We need the large cover on the right side of a welding machine's cabinet. It comes off for service, but there are 5.4 kV behind it, so it must not open without a tool.

All lengths run from the cabinet's front. The opening reaches from 50 to 1,000 mm and is 550 mm high, between two rails 50 mm high; a leg 50 mm wide follows behind it. A separate plate with the mains inlet ends at 175 mm and stays on. The rails have M5 threads on their centre lines, 600 mm apart in height, at 212.5, 467.5, 722.5 and 977.5 mm.

Inside, the transformer is centred at 360 mm and the oscillator at 760 mm. The cabinet's fan draws 350 m³/h in all, of which 70 m³/h should enter here, near these two. Fingers must stay out. An earth lead from the cabinet's floor ends in an M6 ring, and must be fastened to the cover's inner face.

One fitter should be able to lift it off. Yearly need: 200.

Rails and leg back this cover along three edges, so a flat sheet does and no folds are needed. It is 1.2 mm DC01, 838 x 630 mm, punched, louvred and powder coated. At 838 x 630 x 1.2 mm it weighs 5 kg, which one fitter can handle.

Eight 5.5 mm holes match the threads in the rails, so the cover comes off only with a screwdriver. The sheet runs 15 mm past the screw lines above and below, and laps 15 mm onto the rear leg. At the front it stops 2 mm short of the inlet plate, so that it comes away without disturbing the mains inlet.

Two columns of 15 louvres stand at 385 and 785 mm, each within 25 mm of the middle of transformer or oscillator. Each louvre opens about 350 mm², so 70 m³/h enters at 1.9 m/s. The slots are 4.8 mm high and face down, which keeps out fingers and falling dirt.

Powder insulates the cover from the rails, so without an earth lead of its own a loose high-voltage lead could make it live. An M6 x 10 weld stud on its inner face takes that lead's ring, 905 mm from the cabinet's front and 180 mm below the opening's middle, clear of louvres, rails and leg. It is welded on before coating, and its thread and flange are masked, so that the ring seats on bare metal.

The model, in build123d:

```python
"""Right panel. x = 0 lies 525 mm behind the cabinet's front and y = 0 at the middle of the opening's height; +x runs to the rear, +y up, and the outer face is z = 0."""

from build123d import *

def grid(us, vs):
    return [(u, v) for u in us for v in vs]


def both(u):
    return (-u, u)


def row(count, pitch, middle=0):
    return [middle + (k - (count - 1) / 2) * pitch for k in range(count)]


CLEAR = {3: 3.4, 4: 4.5, 5: 5.5, 6: 6.6, 8: 9, 10: 11, 12: 13.5}
BASE_D = 1050
BASE_H = 740
TUBE = 50
FLOOR_Z = 140
OPEN_D = BASE_D - 2 * TUBE
OPEN_H = BASE_H - TUBE - FLOOR_Z
LOUVRE_L = 80
LOUVRE_W = 16
LOUVRE_H = 6
LOUVRE_PITCH = 30
LOUVRES = 15
COVER_T, COVER_LAP = 1.2, 15
INLET_EDGE, COVER_SPLIT, COVER_H = -350, 2, OPEN_H + TUBE + 2 * COVER_LAP
RIGHT_SCREW_X = row(4, 255, 70)
RIGHT_LOUVRES = grid(row(2, 400, 60), row(LOUVRES, LOUVRE_PITCH))
EARTH_STUD_AT = [(380, -180)]


def pad(size, start, end, at=((0, 0),), on=Plane.XY, r=0, mode=Mode.ADD):
    with BuildSketch(on.offset(start)) as s:
        with Locations(*at):
            RectangleRounded(*size[:2], r) if r else Rectangle(*size[:2])
    extrude(s.sketch, end - start, dir=on.z_dir, mode=mode)


def boss(d, start, end, at=((0, 0),), on=Plane.XY, mode=Mode.ADD):
    with BuildSketch(on.offset(start)) as s:
        with Locations(*at):
            Circle(d / 2)
    extrude(s.sketch, end - start, dir=on.z_dir, mode=mode)


def holes(d, start, end, at=((0, 0),), on=Plane.XY):
    boss(d, start, end, at, on, Mode.SUBTRACT)


def louvres(at, t):
    """Hoods pressed up from a sheet whose outer face is z = 0, open toward -y."""
    with BuildPart(mode=Mode.PRIVATE) as hood:
        Wedge(LOUVRE_L, LOUVRE_H, LOUVRE_W, LOUVRE_H, LOUVRE_W, LOUVRE_L - LOUVRE_H, LOUVRE_W, align=(Align.CENTER, Align.MIN, Align.CENTER), rotation=(90, 0, 0))
    for z, mode in ((0, Mode.ADD), (-t, Mode.SUBTRACT)):
        with Locations(*[(x, y, z) for x, y in at]):
            add(hood.part, mode=mode)


def cover_screws(xs):
    return grid(xs, both((OPEN_H + TUBE) / 2))


def cover_sheet(left, right, xs):
    pad((right - left, COVER_H), -COVER_T, 0, [((left + right) / 2, 0)], r=5)
    holes(CLEAR[5], -COVER_T, 0, cover_screws(xs))


with BuildPart() as p:
    cover_sheet(INLET_EDGE + COVER_SPLIT, OPEN_D / 2 + COVER_LAP, RIGHT_SCREW_X)
    louvres(RIGHT_LOUVRES, COVER_T)
    boss(8, -COVER_T - 1, -COVER_T, EARTH_STUD_AT)  # flange of the M6 x 10 weld stud for the earth lead; keep stud and flange free of powder
    boss(6, -COVER_T - 10, -COVER_T, EARTH_STUD_AT)

result = p.part
```
